- One of three equal legs, 120° apart, of the open cage that hangs under a buoy. The cage holds instruments and passes on the mooring's pull.
- Datum: the cage's vertical axis.
- Stainless 316 bosses above and below, 38 mm across, have radial sockets of 22.4 mm whose seats lie 15 mm from the axis. The upper sockets are 449.5 mm above the lower ones.
- Near the upper boss, clamp plates of 104 mm diameter grip the legs, which must be straight there.
- Flat bars, 38 mm wide, join neighbouring legs 117.5 and 307.5 mm above the lower sockets. They need at least 180 mm clear between legs for an instrument's straps.
- Load: a 2,000 N mooring snatch, up to 30° off the axis; in line it gives 667 N per leg.
- Submerged in fresh water.
- 360 a year.

A single tube bent twice makes arm, upright and arm without a joint at the corners. Stainless 316 tube, 22.2 mm outside, slides into the sockets and is welded there to bosses of the same metal.

The upright stands 139 mm from the axis, which leaves about 219 mm between neighbouring legs for the straps. Both bends have a 65 mm radius, so one tool makes them. The arms then stay straight out to 74 mm, beyond the clamp plates' 52 mm, and the upright is straight wherever a bar meets it.

The wall is 3 mm. Taken as a cantilever from the boss, the arm is 120 mm long, and 667 N bends it by 80 N m. That gives 104 MPa, about half of the metal's 205 MPa yield. At 30° off the axis the estimate is 190 MPa with the clamp tight, which is still to be tested. The leg is symmetrical, so it cannot be welded in upside down.

CAD program (FreeCAD, mm):

```python
"""Cage leg."""

import math

import FreeCAD as App
import Part
from FreeCAD import Vector

TUBE_D = 22.2
TUBE_BEND = 65
CAGE_WALL = 3
BOSS_L = 36
TAIL_BOSS_L = 45
BOSS_SOCKET_R = 15
CAGE_R, CAGE_L = 139, 490
CAGE_LEG_H = CAGE_L - (BOSS_L + TAIL_BOSS_L) / 2


def bent_tube(wall, *corners):
    points = [Vector(x, 0, z) for x, z in corners]
    edges = []
    start = points[0]
    for before, corner, after in zip(points, points[1:], points[2:]):
        a = (before - corner).normalize()
        b = (after - corner).normalize()
        half = a.getAngle(b) / 2
        setback = TUBE_BEND / math.tan(half)
        bend_start = corner + a * setback
        bend_end = corner + b * setback
        bend_mid = corner + (a + b).normalize() * (TUBE_BEND / math.sin(half) - TUBE_BEND)
        edges.append(Part.LineSegment(start, bend_start).toShape())
        edges.append(Part.Arc(bend_start, bend_mid, bend_end).toShape())
        start = bend_end
    edges.append(Part.LineSegment(start, points[-1]).toShape())
    path = Part.Wire(edges)

    def sweep(radius):
        profile = Part.Wire([Part.makeCircle(radius, points[0], Vector(1, 0, 0))])
        return path.makePipeShell([profile], True, False)

    return sweep(TUBE_D / 2).cut(sweep(TUBE_D / 2 - wall))


result = bent_tube(CAGE_WALL, (BOSS_SOCKET_R, 0), (CAGE_R, 0), (CAGE_R, CAGE_LEG_H), (BOSS_SOCKET_R, CAGE_LEG_H))
Part.show(result)
```
